The deck is the middle of a guided tug's lift-off top cover. x runs from the middle (+ left), y from mid-length, z from the ground.

- Rests on bulkheads at z = 216, level to x = ±110; beyond, the body falls 5°.
- Joins the head tops at y = ±625.
- Edges, where skirts are welded on: in the bay x = 216 left and -249.5 right; in the waists ±165 from y = ±390 to ±520; slants between, on lines through (252.5, 280) and (252.5, 630).
- Four stops rise through it, 60 x 48 mm with 8 mm corners, centred at x = ±152, y = ±596.
- Two sensors look up at (-98, 594) and (98, -594), through windows of 6 x 22 mm.
- M6 threads below at x = 144, y = ±380, a millimetre or so out of place; a 28 mm collar lies under each screw's head.
- No load but handling; 60 a year.

Level middle and falling sides follow from the frame, so one 3 mm S235 sheet with two 5° folds at x = ±110 covers the whole middle. The folds also give it depth. At full width the edges lie 12 mm below the crown, which stiffens the sheet lengthwise while it is welded and lifted.

The laser cuts the outline and all openings in the flat. Each stop gets an opening 64 mm wide that runs 55 mm in from the deck's end, with 10 mm corners at its inner end. That leaves 2 mm toward mid-length, 5 mm to the head top and, as the sheet slopes, 1.6 mm at the outer side, so the stop is guided by its own guide and not by the cover, as long as the cover lies centred. The screws don't see to that: 1.5 mm of play in their holes and a thread 1 mm out let it lie 2.5 mm off. So the cover is set with the same gaps at all four stops before its screws are tightened.

An opening closed all round, with 2 mm at this end too, would leave only 3 mm of sheet beside the seam with the head top, which a weld would melt away. So each opening runs out through the deck's end, and the head top's edge closes it. The seam is welded up to the opening from both sides, and has nothing to join from x = ±120 to ±184.

The sensor slots are 10 x 28 mm, 2 to 3 mm clear of the window on every side. Both lie in the level crown.

The two screw holes are 9 mm instead of the usual 6.6 mm for M6, and so take up the weld tolerance of frame and cover. The deck is powder coated once tops and skirts are welded on.

The part in CadQuery (millimetres):

```python
"""Deck. z = 0 is the top of its level middle, 219 above the ground."""

import math
import cadquery as cq

SHEET = 3
WIDE = {4: 5.5, 5: 6.6, 6: 9}  # holes in panels, heads and cover, which take up the tolerance of bends and welds
HALF_W = 252.5
HEAD_Y, BAY_Y = 630, 280  # where the head's and the bay's full width ends
WAIST_X, SLANT = 165, 110  # half width of a waist; length of each slant that leads to it
FLARE = SLANT / (HALF_W - WAIST_X)
CROWN_X, DECK_Y, SLOPE = 110, 625, 5  # the level middle, and the fall of the sides and heads
FALL = math.tan(math.radians(SLOPE))
NEAR_X = 216  # the cover's left edge in the bay
FAR_X = HALF_W - 3  # the right side lies back by its screw heads
COVER_SCREW_X = 144
COVER_SCREW_Y = 380
SENSOR_X, SENSOR_Y, SENSOR_SLOT = -98, 594, (10, 28)  # the dolly sensor looks up through it
STOP_X = 152
STOP_W = 60
STOP_FACE = 572
STOP_R = 8
STOP_GAP = 2
STOP_CUT_END = DECK_Y + 2 * STOP_R  # the stops' openings run out through the seam, as a strip beside it would melt
SIDES = (1, -1)  # left, right


def bay_slant(x):
    return x, BAY_Y + (HALF_W - x) * FLARE


def head_slant(x):
    return x, HEAD_Y - (HALF_W - x) * FLARE


def drop(x):
    """How far the cover lies below its crown at x."""
    return max(abs(x) - CROWN_X, 0) * FALL


def shoulder(side):
    """The cover's sloping side, seen from its crown."""
    return cq.Plane(cq.Location((side * CROWN_X, 0, 0), (0, side * SLOPE, 0)))


def down_slope(x):
    return (x - CROWN_X) / math.cos(math.radians(SLOPE))


def bend(radius):
    """Start, middle and end of the arc at the crown, from the level middle outwards."""
    x = CROWN_X - 2 * SHEET * math.tan(math.radians(SLOPE / 2))
    angles = [math.radians(a) for a in (0, SLOPE / 2, SLOPE)]
    return [(x + radius * math.sin(a), radius * math.cos(a) - 2 * SHEET) for a in angles]


def side_line(bay_x):
    half = [bay_slant(bay_x), bay_slant(WAIST_X), head_slant(WAIST_X), head_slant(HALF_W)]
    return [(x, -y) for x, y in half[::-1]] + half


outer, inner = bend(2 * SHEET), bend(SHEET)  # the inner radius is one thickness

deck = (
    cq.Workplane("XZ")
    .moveTo(0, 0)
    .lineTo(*outer[0])
    .threePointArc(outer[1], outer[2])
    .lineTo(HALF_W, -drop(HALF_W))
    .lineTo(HALF_W, -drop(HALF_W) - SHEET / math.cos(math.radians(SLOPE)))
    .lineTo(*inner[2])
    .threePointArc(inner[1], inner[0])
    .lineTo(0, -SHEET)
    .close()
    .extrude(DECK_Y, both=True)
    .mirror("YZ", union=True)
)

for side, bay_x in zip(SIDES, (NEAR_X, FAR_X)):
    edge = [*side_line(bay_x), (HALF_W + 5, HEAD_Y), (HALF_W + 5, -HEAD_Y)]
    stops = (
        cq.Sketch()
        .push([(side * down_slope(STOP_X), end * (STOP_FACE - STOP_GAP + STOP_CUT_END) / 2) for end in SIDES])
        .rect(STOP_W + 2 * STOP_GAP, STOP_CUT_END - STOP_FACE + STOP_GAP)
        .reset()
        .vertices()
        .fillet(STOP_R + STOP_GAP)
    )
    deck = deck.cut(
        cq.Workplane(shoulder(side))
        .polyline([(side * down_slope(x), y) for x, y in edge])
        .close()
        .extrude(2 * SHEET, both=True)
    )
    deck = deck.cut(cq.Workplane(shoulder(side)).placeSketch(stops).extrude(2 * SHEET, both=True))

deck = (
    deck.copyWorkplane(cq.Workplane(shoulder(1)))
    .pushPoints([(down_slope(COVER_SCREW_X), s * COVER_SCREW_Y) for s in SIDES])
    .hole(WIDE[6], 2 * SHEET)
)

deck = deck.cut(
    cq.Workplane("XY")
    .pushPoints([(s * SENSOR_X, s * SENSOR_Y) for s in SIDES])
    .rect(*SENSOR_SLOT)
    .extrude(-SHEET)
    .edges("|Z")
    .fillet(3)
)

result = deck
```
